- Gives a prosthetic fingertip its grip. It wears and is replaced together with its core.
- Datum: the finger's outer joint, x across, y to the back, z to the tip. The little finger's outer segment is 4 mm shorter: there the same pad, its core and its seat lie 4 mm nearer the joint than the figures below.
- The hard segment offers a face at y = 0 from z = 14.5, and a step at z = 38 beyond which the whole tip is free. Below y = 0 the segment ends on a slope, which runs from z = 14.5 back to z = 13.1 at the underside. The skins must run on smoothly: about 15.6 mm wide at the first edge and 13 mm at the step.
- The nylon core to grip: a flange 9 mm wide and 1.2 mm thick, from y = -2 to -0.8 and z = 16.5 to 41; a keel 5 mm wide, from y = -2 to 3.8, reaching z = 43, with a 2.4 mm cross hole at z = 40.5 and a boss 6.4 mm across round the insert. Above y = 0 and up to the step, keel and boss lie in a groove of the segment.
- A threaded insert enters the core at z = 20 from the back and must stay free of rubber.
- Loads: 0.5 kg carried, 50 N in a rare pull.
- Finger length: up to 55 mm from the joint.
- 400 a year.

Soft, grippy and safe to touch points to silicone. It is moulded directly round the primed core, so no glue joint faces the 50 N pull.

The pad lies under the finger, up to 4.7 mm deep, and beyond z = 38 it closes over the whole tip, ending at 48.7 mm. Objects therefore meet rubber from below and from the front. The flange lies buried with more than 2 mm of rubber under its middle and 0.8 mm over it. Rubber also fills the cross hole in the keel, which ties the cap down.

The insert is melted into the core first and plugged during moulding, so no rubber reaches the thread.

Fine crossed grooves roughen the back of the tip. They are 0.5 mm wide, 0.3 mm deep and 1.2 mm apart, shallow enough to leave the mould without slides.

The part in FreeCAD (millimetres):

```python
"""Finger pad."""

import math
import FreeCAD as App
import Part
from FreeCAD import Vector

X = Vector(1, 0, 0)
Y = Vector(0, 1, 0)
DISTAL_ROWS = [(z, -half, half, y0, y1, (2.5, 2.8), mid) for z, half, y0, y1, mid in [
    (-3, 8.1, -5, 12.7, 2.5), (6, 8.1, -4.6, 12.4, 2.5), (17, 7.7, -4.2, 11.3, 2.4), (27, 7.2, -4.4, 9.2, 1.8), (36, 6.7, -4.7, 7.2, 1.1),
    (41.5, 6.2, -4.4, 5.8, 0.8), (45.7, 5.1, -3.2, 4.6, 0.8), (47.8, 3.3, -1.6, 3.4, 0.9), (48.7, 1.2, 0.2, 1.8, 1)]]
FINGER_PAD = dict(y=0, z0=14.5, z1=38, end=43, screw=20)
KEEL_W = 5
KEEL_TOP = 3.8
KEEL_FOOT = -2
KEEL_BOSS = 6.4
KEEL_HOLE = 2.4
BARB_W, BARB_T, CORE_COVER = 9, 1.2, 2  # the core's flange is buried in the rubber
TREAD_LINES, TREAD_PITCH, TREAD_W, TREAD_DEPTH, TREAD_SPAN = 7, 1.2, 0.5, 0.3, (38.8, 46.5)  # fine crossed grooves on the back of a fingertip


def oblong(x0, z0, x1, z1, y0, y1, radius):
    """A plate from y0 to y1 with rounded corners."""
    box = Part.makeBox(x1 - x0, y1 - y0, z1 - z0, Vector(x0, y0, z0))
    return box.makeFillet(radius, [e for e in box.Edges if e.BoundBox.YLength > (y1 - y0) / 2])


def spline(points, way):
    """A cubic through evenly timed points, which leaves along way and arrives against it."""
    last = len(points) - 1
    poles = [points[0], points[0] + way * (1 / 3), *points[1:-1], points[-1] + way * (1 / 3), points[-1]]
    # the inner poles settle quickly, as each depends mostly on its own point
    for _ in range(40):
        for i in range(1, last):
            before = 1 / 4 if i == 1 else 1 / 6
            after = 1 / 4 if i == last - 1 else 1 / 6
            poles[i + 1] = (points[i] - poles[i] * before - poles[i + 2] * after) * (1 / (1 - before - after))
    curve = Part.BSplineCurve()
    curve.buildFromPolesMultsKnots(poles, [4] + [1] * (last - 1) + [4], [float(k) for k in range(last + 1)], False, 3)
    return curve.toShape()


def section(z, x0, x1, y0, y1, n, mid):
    """The outline of a row: two halves of superellipses that meet on the widest line."""
    x, half, edges = (x0 + x1) / 2, (x1 - x0) / 2, []
    turns = [k * math.pi / 400 for k in range(400)] + [math.pi]
    for high, power in zip((y1 - mid, y0 - mid), n):
        fine = [Vector(x + half * math.copysign(abs(math.cos(t)) ** (2 / power), math.cos(t)), mid + high * math.sin(t) ** (2 / power) * (0 < k < 400), z) for k, t in enumerate(turns)]
        run = [0.0]
        for a, b in zip(fine, fine[1:]):
            run.append(run[-1] + (b - a).Length)
        points, i = [fine[0]], 0
        for k in range(1, 12):
            s = run[-1] * k / 12
            while run[i + 1] <= s:
                i += 1
            points.append(fine[i] + (fine[i + 1] - fine[i]) * ((s - run[i]) / (run[i + 1] - run[i])))
        points.append(fine[-1])
        edges.append(spline(points, Y * math.copysign(run[-1] / 12, high)))
    return Part.Wire(edges)


def body(rows, count=24):
    """A smooth solid along z through rows, which it never overshoots."""
    flat = [[*r[:5], *r[5], r[6]] for r in rows]
    steps = [math.hypot(b[0] - a[0], max(abs(v - u) for u, v in zip(a[1:5], b[1:5]))) for a, b in zip(flat, flat[1:])]
    rates = [[(v - u) / h for u, v in zip(a, b)] for a, b, h in zip(flat, flat[1:], steps)]
    slopes = [rates[0], *([2 * p * q / (p + q) if p * q > 0 else 0 for p, q in zip(a, b)] for a, b in zip(rates, rates[1:])), rates[-1]]
    wires = []
    for i in range(count):
        s, k = i * sum(steps) / (count - 1), 0
        while k < len(steps) - 1 and s > steps[k]:
            s, k = s - steps[k], k + 1
        t, h = s / steps[k], steps[k]
        r = [(1 + 2 * t) * (1 - t) ** 2 * a + t * (1 - t) ** 2 * h * p + t * t * (3 - 2 * t) * b + t * t * (t - 1) * h * q for a, b, p, q in zip(flat[k], flat[k + 1], slopes[k], slopes[k + 1])]
        wires.append(section(*r[:5], r[5:7], r[7]))
    return Part.makeLoft(wires, True, False, False, 8)


def pad_side(pad):
    seam = [(-12, pad["z0"] - 4), (pad["y"], pad["z0"]), (pad["y"], pad["z1"]), (20, pad["z1"])]
    corners = [Vector(-12, y, z) for y, z in [*seam, (20, 60), (-12, 60)]]
    return Part.Face(Part.makePolygon(corners + corners[:1])).extrude(X * 24)


def make_keel(pad):
    """The core's keel, and the boss of its insert."""
    foot, top = pad["y"] + KEEL_FOOT, pad["y"] + KEEL_TOP
    keel = oblong(-KEEL_W / 2, pad["z0"] + CORE_COVER, KEEL_W / 2, pad["end"], foot, top, 1)
    return keel.fuse(Part.makeCylinder(KEEL_BOSS / 2, top - foot, Vector(0, foot, pad["screw"]), Y))


def make_core(pad):
    """The rubber closes round its flange and through the hole in its nose."""
    foot = pad["y"] + KEEL_FOOT
    flange = oblong(-BARB_W / 2, pad["z0"] + CORE_COVER, BARB_W / 2, pad["end"] - CORE_COVER, foot, foot + BARB_T, 2)
    core = make_keel(pad).fuse(flange).removeSplitter()
    nose = Vector(-KEEL_W, pad["y"] + (KEEL_TOP + KEEL_FOOT) / 2 + 0.4, (pad["z1"] + pad["end"]) / 2)
    return core.cut(Part.makeCylinder(KEEL_HOLE / 2, 2 * KEEL_W, nose, X))


def make_tread(form):
    y, middle = DISTAL_ROWS[-1][3], sum(TREAD_SPAN) / 2
    bars = []
    for k in range(TREAD_LINES):
        x = (k - (TREAD_LINES - 1) / 2) * TREAD_PITCH
        bars.append(Part.makeBox(TREAD_W, 8, TREAD_SPAN[1] - TREAD_SPAN[0], Vector(x - TREAD_W / 2, y, TREAD_SPAN[0])))
    width = TREAD_LINES * TREAD_PITCH + TREAD_W
    for k in range(TREAD_LINES - 2):
        z = middle + (k - (TREAD_LINES - 3) / 2) * TREAD_PITCH
        bars.append(Part.makeBox(width, 8, TREAD_W, Vector(-width / 2, y, z - TREAD_W / 2)))
    grid = bars[0].multiFuse(bars[1:]).removeSplitter()
    return grid.cut(form.translated(Vector(0, -TREAD_DEPTH, 0)))


distal_form = body(DISTAL_ROWS)
tread = make_tread(distal_form)

result = distal_form.common(pad_side(FINGER_PAD)).cut(make_core(FINGER_PAD)).cut(tread)
Part.show(result)
```
